- Holds one end of a pack of sixteen 18650 cells (at most Ø18.6 × 65.2 mm) in a round housing; an identical piece holds the other end.
- Datum: the housing's axis. The cells stand in a 4 × 4 grid at 20 mm pitch.
- Housing: the pack slides through a bore of Ø108.5.
- Metal strips, 10 mm wide and 0.3 mm thick, join the cells in rows and across rows. They are put on from outside once the cells are in, and must lie below the outer face.
- Four M4 tie rods at radius 43.5, at 0°, 90°, 180° and 270°.
- Leads up to 1.2 mm pass at (20, 20), (20, −20) and (−20, −40).
- Dry; cells may reach 65 °C. The cells weigh 0.75 kg.
- 80 a year.

Cells must not touch one another, so each gets a pocket of its own. At Ø18.9 a pocket takes the largest cell with 0.3 mm to spare and leaves a 1.1 mm wall to its neighbour. That wall is too fine to mill well; sintered PA12 makes it without tooling, insulates, and stands 65 °C.

The disc is Ø106.8 × 8 mm. The corner cells' pockets reach radius 51.9, so 1.5 mm of rim remains, and the disc still slides through the bore with 0.85 mm all round.

A floor 2.5 mm thick stops the cells. Channels 11 mm wide cross it in both directions, over every row. They open the middle of each pole to the strips and leave four corners for the cell to bear on. The strips lie sunk in the channels, out of reach of whatever is mounted on the face.

Holes of Ø4.5 pass the tie rods, and three of Ø3 pass the thin leads.

The model, in CadQuery:

```python
"""Cell holder. Each cell has a pocket of its own, and bears on four corners of the floor. The strips are welded on from outside, in the channels between these."""

import math
import cadquery as cq

CELL_PITCH = 20
CELL_ROWS = 4
CELL_POCKET = 18.9
STRIP_WIDTH = 10
HOLDER_R = 53.4
HOLDER = 8
HOLDER_FLOOR = 2.5
ROD_CIRCLE = 43.5
THERMISTOR_WAY = (-CELL_PITCH, -2 * CELL_PITCH)
CLEARANCE = {2: 2.4, 2.5: 2.9, 3: 3.4, 4: 4.5, 5: 5.5}


def polar(radius, angle):
    return radius * math.cos(math.radians(angle)), radius * math.sin(math.radians(angle))


RODS = [polar(ROD_CIRCLE, a) for a in range(0, 360, 90)]
CELL_LINES = [(k - (CELL_ROWS - 1) / 2) * CELL_PITCH for k in range(CELL_ROWS)]
BALANCE_WAYS = [(CELL_PITCH, CELL_PITCH * side) for side in (1, -1)]  # between the cells, for two of the thin leads

length, width = 2 * CELL_LINES[-1] + STRIP_WIDTH + 1, STRIP_WIDTH + 1
rows = (
    cq.Workplane("XY")
    .pushPoints([(0, y) for y in CELL_LINES])
    .rect(length, width)
    .extrude(HOLDER_FLOOR)
)
columns = (
    cq.Workplane("XY")
    .pushPoints([(x, 0) for x in CELL_LINES])
    .rect(width, length)
    .extrude(HOLDER_FLOOR)
)

holder = (
    cq.Workplane("XY")
    .circle(HOLDER_R)
    .extrude(HOLDER)
    .edges("%CIRCLE")
    .chamfer(0.5)
    .faces(">Z")
    .workplane(origin=(0, 0, 0))
    .rarray(CELL_PITCH, CELL_PITCH, CELL_ROWS, CELL_ROWS)
    .circle(CELL_POCKET / 2)
    .cutBlind(HOLDER_FLOOR - HOLDER)
    .cut(rows)
    .cut(columns)
    .pushPoints(RODS)
    .hole(CLEARANCE[4])
    .pushPoints([*BALANCE_WAYS, THERMISTOR_WAY])
    .hole(3)
)

result = holder
```
